An aileron is turned by a pushrod that runs below the wing, and needs a lever. Datum: the hinge axis, Y forward and Z up.
- The pushrod's M3 screw sits 40 mm straight below the axis, to match the servo's arm.
- The servo stalls at 6 N m.
- At this station the aileron is a thin shell with a round nose of 17 mm radius about the axis. It tapers to its trailing edge at Y -114, Z -6. Its skins are 0.95 mm thick and can be glued to inside.
- Both skins have a slot 5 mm wide, from Y -34 to Y -1. The lever leaves through the lower one.
- A 4 mm hinge rod runs along the axis and is pulled out for service. Brackets elsewhere carry it.
- Travel ±25°, outdoors. 120 a year.

At stall the pushrod pulls with 6 N m / 40 mm = 150 N. The thin skins must take that over a long joint, so the lever and a rib are one flat piece. It is laser-cut from 3 mm 6061-T6 and black anodised against weather.

The rib part fills the aileron's section from 60 mm behind the axis to 11 mm ahead of it, and is bonded to both skins ahead of the slots and behind them. The arm leaves through the lower slot between Y -27 and Y -5, then leans forward to its eye under the axis. The eye is 12 mm across with a 3.1 mm hole.

At its neck, 20 mm above the eye, the arm is 15.2 mm wide. There 150 N x 20 mm gives 3 N m over 116 mm³, or 26 MPa, so the arm stays stiff.

The rod passes through a 6 mm hole with 1 mm of air all round. The horn never acts as a bearing, and the rod pulls out freely.

The model, in build123d:

```python
"""Aileron horn, drawn flat. X runs forward along the aileron's chord from 60 mm behind the hinge axis, 2.9° nose-up from the brief's Y; Y is up."""

import math
from bisect import bisect
from dataclasses import dataclass
from functools import cache
from build123d import *

SKIN = 1.0
FLAP_SKIN = 0.95
BOND = 0.2
SKIN_BOND = 0.14
EDGE = 1.6  # half the thickness of a trailing edge
RIB = 4
PLATE = 3
ROOT_X = 280
BREAK_X = 1130
TIP_X = 2975
PANEL_GAP = 1
WING_LE, WING_TE, TIP_LE, TIP_TE = 128, -502, 58, -207
ROOT_FILLET = [(160, 72, 16, 1.17), (195, 56, 14, 1.12), (215, 37, 11, 1.08), (235, 18, 7, 1.045), (255, 6, 2, 1.015), (ROOT_X, 0, 0, 1)]
SEAT_PLAY = (0.2, 0.15)
STRINGER = (3, 12)
HINGE_ROD = 4
ARM = 40
HORN_TAIL = 60


@dataclass(frozen=True)
class Panel:
    """A lifting surface with NACA four-digit sections: X along the span, Y forward. Stations are (x, leading edge, trailing edge[, swell])."""

    stations: tuple
    thickness: float
    camber: float = 0
    wall: float = SKIN

    def edges(self, x):
        k = min(max(bisect([s[0] for s in self.stations], x), 1), len(self.stations) - 1)
        a, b = self.stations[k - 1 : k + 1]
        return [u + (v - u) * (x - a[0]) / (b[0] - a[0]) for u, v in zip(a[1:], b[1:])]

    @cache
    def runs(self, x, side, inset=0.0, count=24):
        """One side of the section as runs of (y, height), from nose to trailing edge, inset below the surface."""
        front, back, swell = (*self.edges(x), 1)[:3]
        sweep = min(abs(self.edges(x + 1)[0] - self.edges(x - 1)[0]) / 2, 1.5)

        def point(angle):
            u = (1 - math.cos(angle)) / 2
            half = 5 * self.thickness * (0.2969 * math.sin(angle / 2) - 0.126 * u - 0.3516 * u**2 + 0.2843 * u**3 - 0.1036 * u**4)
            mean = self.camber * (1 - ((u - 0.4) / (0.4 if u < 0.4 else 0.6)) ** 2)
            return front - u * (front - back), (half + side * mean) * swell * (front - back) + EDGE * u

        points = []
        for k in range(count):
            (y, z), (y0, z0), (y1, z1) = (point(k * math.pi / count + step) for step in (0, -0.001, 0.001))
            depth = inset * math.hypot(y1 - y0, z1 - z0, sweep * (z1 - z0)) / ((y1 - y0) ** 2 + (z1 - z0) ** 2)
            points.append((y - depth * (z1 - z0), z + depth * (y1 - y0) if k else 0))
        return [points[: count - count // 12] + [(back + inset, EDGE - inset)]]

    def height(self, x, y, side, inset=0.0):
        points = [p for run in self.runs(x, side, inset, 120) for p in run]
        for (y0, z0), (y1, z1) in zip(points, points[1:]):
            if y1 <= y <= y0 and y1 < y0:
                return z0 + (z1 - z0) * (y - y0) / (y1 - y0)
        return 0


@dataclass(frozen=True)
class Flap(Panel):
    """A control surface: a nose round about its hinge and straight flanks. Stations are (x, hinge, trailing edge, nose radius)."""

    def runs(self, x, side, inset=0.0, count=24):
        hinge, back, radius = self.edges(x)
        (x0, y0, *_), (x1, y1, *_) = self.stations
        stretch = math.hypot(1, (y1 - y0) / (x1 - x0))
        sweep = math.pi / 2 + math.asin((radius - EDGE) * stretch / (hinge - back))
        angles = [sweep * k / (count // 3) for k in range(count // 3 + 1)]
        nose = [(hinge + (radius - inset) * stretch * math.cos(a), (radius - inset) * math.sin(a)) for a in angles]
        return [nose, [nose[-1], (back + inset, EDGE - inset)]]


class Control:
    """A control surface in its panel, hinged from start to end (x, y), with its horn at horn_x."""

    def __init__(self, panel, start, end, horn_x, servo, gap, rake=0):
        self.panel, self.servo, self.gap, self.rake = panel, servo, gap, rake
        sides = [(panel.height(*p, 1), panel.height(*p, -1)) for p in (start, end)]
        self.start, self.end = (Vector(*p, (up - down) / 2) for p, (up, down) in zip((start, end), sides))
        self.axis = (self.end - self.start).normalized()
        normal = self.axis.cross(self.start - Vector(start[0], panel.edges(start[0])[1])).normalized()
        plane = Plane(self.start, Vector(1, 0, 0) - normal * normal.X, normal)
        self.place = plane.location
        far = plane.to_local_coords(self.end)
        chords = [p[1] - panel.edges(p[0])[1] for p in (start, end)]
        self.flap = Flap(((0, 0, -chords[0], sum(sides[0]) / 2), (far.X, far.Y, far.Y - chords[1], sum(sides[1]) / 2)), 0, wall=FLAP_SKIN)
        self.horn = self.station(horn_x)
        self.hinges = [self.station(start[0] + share * (end[0] - start[0])) for share in (0.08, 0.47, 0.92)]

    def station(self, x):
        """A frame on the hinge line: X along it, Y forward."""
        origin = self.start + self.axis * ((x - self.start.X) / self.axis.X)
        return Plane(origin, self.axis, Vector(0, 0, 1) - self.axis * self.axis.Z).location

    def ahead(self, x, distance):
        """The point at x on a line that runs this far ahead of the hinge."""
        return x, self.start.Y + ((x - self.start.X) * self.axis.Y + distance) / self.axis.X


LARGE_SERVO = (65, 30, 60)
INNER_WING = Panel(
    (*((x, WING_LE + fore, WING_TE - aft, swell) for x, fore, aft, swell in ROOT_FILLET), (BREAK_X - PANEL_GAP, WING_LE, WING_TE, 1)), 0.14, 0.02
)
OUTER_WING = Panel(((BREAK_X, WING_LE, WING_TE), (TIP_X, TIP_LE, TIP_TE)), 0.14, 0.02)
AILERON = Control(OUTER_WING, (1910, -240), (2972, -134), 2300, LARGE_SERVO, gap=4)


def spot(place, x=0, y=0, z=0):
    return (place * Pos(x, y, z)).position


def plan(place, x=0, y=0):
    return tuple(spot(place, x, y))[:2]


def closed(runs):
    """A closed outline of splines through runs of points, with straight lines between them."""
    edges = []
    for run, following in zip(runs, [*runs[1:], runs[0]]):
        run = [Vector(p) for p in run]
        if len(run) > 1:
            edges.append(Edge.make_spline(run, parameters=list(range(len(run)))) if len(run) > 2 else Edge.make_line(*run))
        if (run[-1] - Vector(following[0])).length > 1e-6:
            edges.append(Edge.make_line(run[-1], following[0]))
    return Wire(edges)


def rounded(points, radius):
    with BuildSketch() as sketch:
        add(Face(Wire.make_polygon(points)))
        fillet(sketch.vertices(), radius)
    return sketch.sketch.face()


def window(place, x0, x1, y0, y1, radius):
    """A rounded rectangle of the frame place, seen along Z."""
    return rounded([plan(place, x, y) for x, y in ((x0, y0), (x1, y0), (x1, y1), (x0, y1))], radius)


def disc(x, y, diameter):
    return Face(Wire.make_circle(diameter / 2, Plane((x, y, 0))))


def box_hole(spar, play=BOND, radius=0.4):
    y, z, width, height = spar
    return window(Pos(y, z), -width / 2 - play, width / 2 + play, -height / 2 - play, height / 2 + play, radius)


def plate(outline, thickness, holes=(), tabs=()):
    """A flat piece, even about its own XY plane."""
    upright = lambda face: face if face.normal_at().Z > 0 else -face
    with BuildPart() as part:
        with BuildSketch():
            for face in (outline, *tabs):
                add(upright(face))
            for hole in holes:
                add(upright(hole), mode=Mode.SUBTRACT)
        extrude(amount=thickness / 2, both=True)
    return part.part


@dataclass(frozen=True)
class Web:
    """A rib or spar that stands between a panel's skins from a to b. Its X runs from a, its Y is the panel's Z."""

    panel: Panel
    a: tuple
    b: tuple
    thickness: float = RIB
    bond: float = SKIN_BOND

    @property
    def place(self):
        along = Vector(self.b) - Vector(self.a)
        return Plane(self.a, along, along.cross(Vector(0, 0, 1))).location

    def limit(self, s, side):
        return side * min(
            self.panel.height(*tuple(spot(self.place, s, 0, face * self.thickness / 2))[:2], side, self.panel.wall + self.bond) for face in (-1, 1)
        )

    def crossing(self, point, way, diameter):
        """The hole for a rod through point that runs that way."""
        point, far = (spot(self.place.inverse(), *p) for p in (Vector(point), Vector(point) + Vector(way)))
        way = (far - point) / (far - point).Z
        centre, slant = point - way * point.Z, self.thickness * abs(way.X) + diameter * (way.length - 1)
        if slant < 0.05:
            return disc(centre.X, centre.Y, diameter + BOND)
        with BuildSketch() as sketch:
            with Locations((centre.X, centre.Y)):
                SlotCenterToCenter(slant, diameter + BOND)
        return sketch.sketch.face()

    def hole(self, y, diameter):
        s = abs(y - self.a[1])
        return disc(s, (self.limit(s, 1) + self.limit(s, -1)) / 2, diameter)

    def opening(self, y0, y1, margin=10, top=0):
        """A rib's lightening window from y0 to y1. top: more margin under stringers."""
        corners = [(abs(y - self.a[1]), side) for y, side in ((y0, -1), (y1, -1), (y1, 1), (y0, 1))]
        return rounded([(s, self.limit(s, side) - side * margin - top * (side > 0)) for s, side in corners], 4)

    def seat(self, spar, play=BOND):
        return box_hole((spar[0] - self.a[1], *spar[1:]), play)

    def slide(self, spar, stock=0):
        """The broached seat in which a spar slides."""
        y, z, width, height = spar
        return Face(Wire.make_rect(width + 2 * (SEAT_PLAY[0] - stock), height + 2 * (SEAT_PLAY[1] - stock), Plane((y - self.a[1], z, 0))))

    def notches(self):
        """Room for the stringers that cross this rib."""
        notches, x = [], self.a[0]
        for run in STRINGERS.values():
            for place in run.places() if run.panel is self.panel and run.start - 10 < x < run.start + run.length else ():
                along, up = Plane(place).x_dir, Plane(place).z_dir
                top, half = place.position + along * ((x - place.position.X) / along.X), (STRINGER[0] + self.thickness * abs(along.Y) + BOND) / 2
                notches.append(window(Location((top.Y - self.a[1], top.Z), -math.degrees(math.atan2(up.Y, up.Z))), -half, half, -STRINGER[1] - 0.1, 5, 0.1))
        return notches

    def piece(self, holes=(), tabs=()):
        length = math.dist(self.a, self.b)
        stations = [length * (k / 24 - 0.12 * math.sin(k * math.pi / 12)) for k in range(25)]
        outline = Face(closed([[(s, self.limit(s, side)) for s in stations[::-side]] for side in (-1, 1)]))
        return plate(outline, self.thickness, holes, tabs)


def along_line(start, end, up=(0, 0, 1)):
    """A frame midway between two points, with X along them and Z as near to up as may be."""
    way = (Vector(end) - Vector(start)).normalized()
    return Plane((Vector(start) + Vector(end)) / 2, way, Vector(up) - way * way.dot(Vector(up))).location


@dataclass(frozen=True)
class Run:
    """Strips that are bonded along the inside of a panel, from the station start. shares: where they lie, in chords."""

    panel: Panel
    start: float
    length: float
    shares: tuple = (0,)

    def line(self, share):
        """The ends, as (x, y), of a strip at that share of the chord."""
        at = lambda x: Vector(x, sum(edge * weight for edge, weight in zip(self.panel.edges(x), (1 - share, share))))
        return [at(self.start), at(self.start + self.length * (at(self.start + 100) - at(self.start)).normalized().X)]

    def places(self):
        """Frames on the glue line under the upper skin."""
        places, roof = [], lambda x, y: self.panel.height(x, y, 1, self.panel.wall + SKIN_BOND)
        for share in self.shares:
            a, b = self.line(share)
            x, y, _ = (a + b) / 2
            places.append(along_line(*((p.X, p.Y, roof(p.X, p.Y)) for p in (a, b)), (0, roof(x, y - 3) - roof(x, y + 3), 6)))
        return places

    @property
    def edge(self):
        return along_line(*self.line(self.shares[0]))

    def height(self, x, y, side, inset=0):
        """From the chord to the glue line, at x, y of the frame edge."""
        return self.panel.height(*plan(self.edge, x, y), side, self.panel.wall + SKIN_BOND + inset)


STRINGERS = {
    "Inner stringer": Run(INNER_WING, 292.5, 686, (0.16, 0.24, 0.325, 0.4, 0.475, 0.55, 0.63, 0.745)),
    "Long stringer": Run(OUTER_WING, 1134.5, 1056, (0.16, 0.34, 0.42, 0.5, 0.58)),
    "Short stringer": Run(OUTER_WING, 1134.5, 774, (0.67, 0.78)),
}


def rod_hole(control, web, room=0):
    return web.crossing((0, 0, 0), (*control.flap.stations[1][:2], 0), HINGE_ROD + room)


def nose_web(control, station, tail, thickness, bond=SKIN_BOND):
    """A short rib square to the hinge, in the nose of a control surface."""
    place = control.place.inverse() * station
    radius = control.flap.edges(place.position.X)[2]
    return Web(control.flap, plan(place, 0, -tail), plan(place, 0, 0.65 * radius), thickness, bond)


def horn_web(control):
    return nose_web(control, control.horn, HORN_TAIL, PLATE)


def horn_eye(control):
    return plan((control.place * horn_web(control).place).inverse() * control.horn * Pos(0, 0, -ARM))


control = AILERON

web, (x, y) = horn_web(control), horn_eye(control)
arm = Face(Wire.make_polygon([(HORN_TAIL - 27, 0), (HORN_TAIL - 27, -16), (x - 4, y - 4), (x + 4, y + 4), (HORN_TAIL - 5, -20), (HORN_TAIL - 5, 0)]))

result = web.piece([rod_hole(control, web, 1.8), disc(x, y, 3.1)], [arm, disc(x, y, 12)])
```
